Free-turning rollers form the tread of a mecanum wheel, eight to a wheel. Design the roller's core; a shrunk tyre adds 0.8 mm all round.

- It turns on a fixed steel pin of 2.5 mm, at 45° to the wheel's axis and 37 mm from it.
- With its tyre it should keep the wheel's outline within 0.5 mm of a 45.8 mm radius, also between rollers.
- The pin's supports are 38.8 mm apart, face to face.
- On one side a wall stands 10 mm from the pin's axis at the middle, closing evenly to 7 mm at 20.6 mm from the middle.
- Load: up to 7.4 N, anywhere along it.
- Dry indoor floors, below walking pace.
- 640 a year, so it must be cheap; there is no money for moulds or ball bearings.

The wheel's radius sets the middle: 45.8 − 37 − 0.8 = 8 mm, so the core is 16 mm thick there. Toward the ends a slanted roller moves away from the wheel's axis and has to get thinner. At 11 mm across the ends, the outline halfway between two rollers is 45.4 mm, a dip of 0.4 mm. One arc joins the three points, and the tyre clears the side wall all along.

A length of 38 mm leaves 0.4 mm at each support.

The bore is the bearing. Over its length 7.4 N gives on average 7.4 / (2.5 × 38) = 0.08 MPa, and about four times that at one end when the load is there, so PETG can run directly on the steel. The core is printed upright, which makes its layers round, then drilled from both ends to 2.8 mm. That gives 0.15 mm of play a side, and 0.4 mm chamfers lead the pin in.

The model, in CadQuery:

```python
"""Roller."""

import cadquery as cq

LEAD_IN = 0.4
ROLLER_L, ROLLER_D, ROLLER_END_D = 38, 16, 11
ROLLER_BORE = 2.8


def barrel(bore_d=0.0):
    """Half section of the barrel that keeps the wheel's outline round."""
    end, half = ROLLER_END_D / 2, ROLLER_L / 2
    return (
        cq.Workplane("XZ")
        .moveTo(end, -half)
        .threePointArc((ROLLER_D / 2, 0), (end, half))
        .lineTo(bore_d / 2, half)
        .lineTo(bore_d / 2, -half)
        .close()
    )


roller = (
    barrel(bore_d=ROLLER_BORE)
    .revolve(360, (0, 0, 0), (0, 1, 0))
    .edges(cq.selectors.RadiusNthSelector(0))
    .chamfer(LEAD_IN)
)

result = roller
```
